Design the arm that holds the outer bearing of a treadmill's front drive roller. One shape must serve the left and the right belt.

Datum: the roller's axis and the outer face of the frame's side plate, which begins 126 mm behind the axis. The bearing is a 6208 (40 x 80 x 18), reaching from 4.8 mm outside that face to 13.2 mm inside it. The roller's hollow end, 232 mm across, is open for 35 mm inward. A pulley hub 64 mm across turns just outside the bearing, and the pulley's rim, 202 mm across, begins 15 mm outside the plate's face.

Four M10 screws come through the plate from inside, 190 and 260 mm behind the axis, 25 mm above and below it. The arm also carries a belt tensioner on an M10 screw, 229 mm back and 47 mm below, and two M6 guard posts on the centre line, 130 and 245 mm back. The guard has 115 mm of room inside, measured from the axis.

Peak pull on the bearing is 6 kN, rearward. 50 a year.

Fifty a year do not pay for a casting pattern, so the arm is milled from 6061-T6 plate in one set-up, with the bearing's seat bored in the same holding.

The arm is 12 mm thick, 130 mm wide and reaches 280 mm back, which covers all the screws. Its round head, 204 mm across, clears the guard by 13 mm. A boss of 108 mm rises to 25 mm and reaches into the roller's hollow end to house the bearing. The seat is 17.8 mm deep, so the 18 mm bearing stands 0.2 mm proud and a ring on four M5 screws clamps it. A 70 mm opening lets the pulley's hub turn.

The pull acts 10 mm off the plate's middle. That makes 61 N m, and with the direct load about 25 MPa at the first guard hole.

A tensioner hole on each side of the centre line lets one shape serve both belts.

The part in CadQuery (millimetres):

```python
"""Drive arm. The belt guard slides on over its head.

The roller's axis is x = y = 0, and the arm reaches back toward -x. z runs inward from the arm's outer face, so the side plate's outer face lies at z = 12.
"""

from math import sqrt
import cadquery as cq

ROLLER_BEARING = (40, 80, 18)  # 6208
ARM_T = 12
ARM_L = 280
ARM_BOSS = 108
ARM_H = 25
ARM_FLOOR = 7.2
ARM_RELIEF = 70
ARM_FILLET = 12
ARM_HOLES = [(-x, z) for x in (190, 260) for z in (-25, 25)]
RING_CIRCLE = 94
DRIVE_HEAD = 204
DRIVE_ARM_W = 130
TENSIONER = (222, -47)
ECCENTRIC = 7
GUARD_POST_X = (130, 245)
SIDES = (-1, 1)


def contour(points):
    """A turned piece's half section from (diameter, z) pairs."""
    return cq.Workplane("XZ").polyline([(d / 2, z) for d, z in points]).close()


RING_SCREW_DEPTH = 14


def arm_plate(head, width):
    neck = -sqrt((head / 2) ** 2 - (width / 2) ** 2)  # where the arm meets the round head
    return (
        cq.Workplane("XY")
        .moveTo(-ARM_L, -width / 2)
        .lineTo(neck, -width / 2)
        .threePointArc((head / 2, 0), (neck, width / 2))
        .lineTo(-ARM_L, width / 2)
        .close()
        .extrude(ARM_T)
        .edges("|Z")
        .fillet(ARM_FILLET)
    )


def bearing_seat(floor):
    """floor is where the recess under the bearing ends."""
    d = ROLLER_BEARING[1]
    return contour(
        [(0, floor), (ARM_RELIEF, floor), (ARM_RELIEF, ARM_FLOOR), (d, ARM_FLOOR), (d, ARM_H - 0.5), (d + 1, ARM_H), (0, ARM_H)]
    ).revolve(360, (0, 0), (0, 1))


boss = cq.Workplane("XY").circle(ARM_BOSS / 2).extrude(ARM_H)

result = (
    arm_plate(DRIVE_HEAD, DRIVE_ARM_W)
    .union(boss)
    .cut(bearing_seat(0))
    .copyWorkplane(cq.Workplane("XY", origin=(0, 0, ARM_H)))
    .polarArray(RING_CIRCLE / 2, 45, 360, 4)
    .hole(5, RING_SCREW_DEPTH)
    .copyWorkplane(cq.Workplane("XY", origin=(0, 0, ARM_T)))
    .pushPoints(ARM_HOLES + [(-TENSIONER[0] - ECCENTRIC, s * TENSIONER[1]) for s in SIDES])
    .hole(10, ARM_T)
    .copyWorkplane(cq.Workplane("XY", origin=(0, 0, ARM_T)))
    .pushPoints([(-x, 0) for x in GUARD_POST_X])
    .hole(6, ARM_T)
)
```
